One small accessory must be bolted to the shoulder of a vacuum tank, whose wall may not be pierced.

- Tank: 267 mm outside diameter. The seat is to be parallel to the tank's surface below its middle.
- Fastener: one M12 bolt through the seat. Its nut, 18 mm across flats and 11 mm high, goes underneath, and a spanner must reach it after welding.
- The seat's top may stand up to 30 mm above the tank.
- Space on the tank: 80 mm along its length and 100 mm around it.
- Load on the bolt: 200 N in any direction.
- Water must run off.
- 20 a year.

A folded channel, turned upside down, gives a raised seat from one piece of 3 mm S235 sheet. It is laser-cut, bent twice and drilled.

It stands 20 mm high. That leaves 17 mm under the seat for the 11 mm nut. The channel is 58 mm wide outside and 52 mm inside, so a spanner comes in from either open end. Water runs out the same way.

The channel's open ends face around the tank, and its legs are 75 mm long. Their straight edges touch the tank at the middle and stand off by 5 mm at the ends. The welds therefore go at the middle, which is enough for 200 N. The bolt hole is 13 mm, in the centre of the seat.

CAD program (CadQuery, mm):

```python
"""End bracket."""

import cadquery as cq


def trough(across, high, t, r, width):
    """A U of these outside sizes, standing on z = 0."""
    outside = (
        cq.Workplane("XY")
        .box(across, width, high, centered=(True, True, False))
        .edges("|Y and <Z")
        .fillet(r + t)
    )
    inside = (
        cq.Workplane("XY", origin=(0, 0, t))
        .box(across - 2 * t, width, high - t, centered=(True, True, False))
        .edges("|Y and <Z")
        .fillet(r)
    )
    return outside.cut(inside)


BRACKET_HEIGHT = 20
END_BRACKET = trough(58, BRACKET_HEIGHT, 3, 3, 75)

result = END_BRACKET.faces("<Z").workplane(origin=(0, 0, 0)).hole(13)
```
